- Insulates the wires in one stator slot from the steel; the motor runs on a 600 V link.
- The slot, by radius from the shaft's axis: 7.1 wide at 38, widening to a round floor of radius 5.5 that ends at 55. Its mouth, 2.5 wide, opens inward.
- The stack is 60 long, with sharp sheet edges at both ends.
- 120 wires of 0.8 mm are drawn in afterwards and need the room; a separate wedge, drawn in with them, closes the mouth and reaches inside the liner.
- Soaked in resin later; class F heat.
- 54,000 a year.

Every tenth of a millimetre here is lost to copper, so the liner is a single layer of polyester film, 0.25 thick. A fleece on each side takes up the resin and suits it to class F.

It is a rectangle, die cut and folded hot over a round form, so it keeps the slot's shape and slides in from the end with 0.03 to spare. The round floor needs no sharp crease, where film would crack.

Its length is 66, so 3 mm stand out at each end and keep the wires off the sheet edges.

The legs stop at radius 38.25 and leave the mouth open for the wires. The wedge closes that side from within.

The model, in build123d:

```python
"""Slot liner."""

import math
from build123d import *

SLOTS = 18
SLOT_PITCH = 360 / SLOTS
TOOTH_W = 6.2
SLOT_START = 38
SLOT_CENTRE = 49.5
SLOT_R = SLOT_CENTRE * math.sin(math.radians(SLOT_PITCH / 2)) - TOOTH_W / 2  # of the slot's round floor
LINER_T, LINER_GAP, LINER_START, LINER_L = 0.25, 0.03, 38.25, 66


def polar(radius, angle):
    return radius * math.cos(math.radians(angle)), radius * math.sin(math.radians(angle))


def slot_half_width(x, inset=0):
    """Slots lie along +x, between teeth with parallel sides."""
    half_pitch = math.radians(SLOT_PITCH / 2)
    return x * math.tan(half_pitch) - (TOOTH_W / 2 + inset) / math.cos(half_pitch)


def slot_section(start, inset, tip_r=0, z=0):
    back, side = polar(SLOT_R - inset, 90 + SLOT_PITCH / 2)
    tip, tangent = slot_half_width(start, inset), SLOT_CENTRE + back
    with BuildSketch(Plane.XY.offset(z)) as slot:
        with BuildLine():
            Polyline((tangent, side), (start, tip), (start, -tip), (tangent, -side))
            ThreePointArc((tangent, -side), (SLOT_CENTRE + SLOT_R - inset, 0), (tangent, side))
        make_face()
        if tip_r:
            fillet(slot.vertices().group_by(Axis.X)[0], tip_r)
    return slot.sketch


with BuildPart() as liner:
    with BuildSketch():
        add(slot_section(LINER_START, LINER_GAP))
        add(slot_section(SLOT_START, LINER_GAP + LINER_T), mode=Mode.SUBTRACT)
    extrude(amount=LINER_L / 2, both=True)

result = liner.part
```
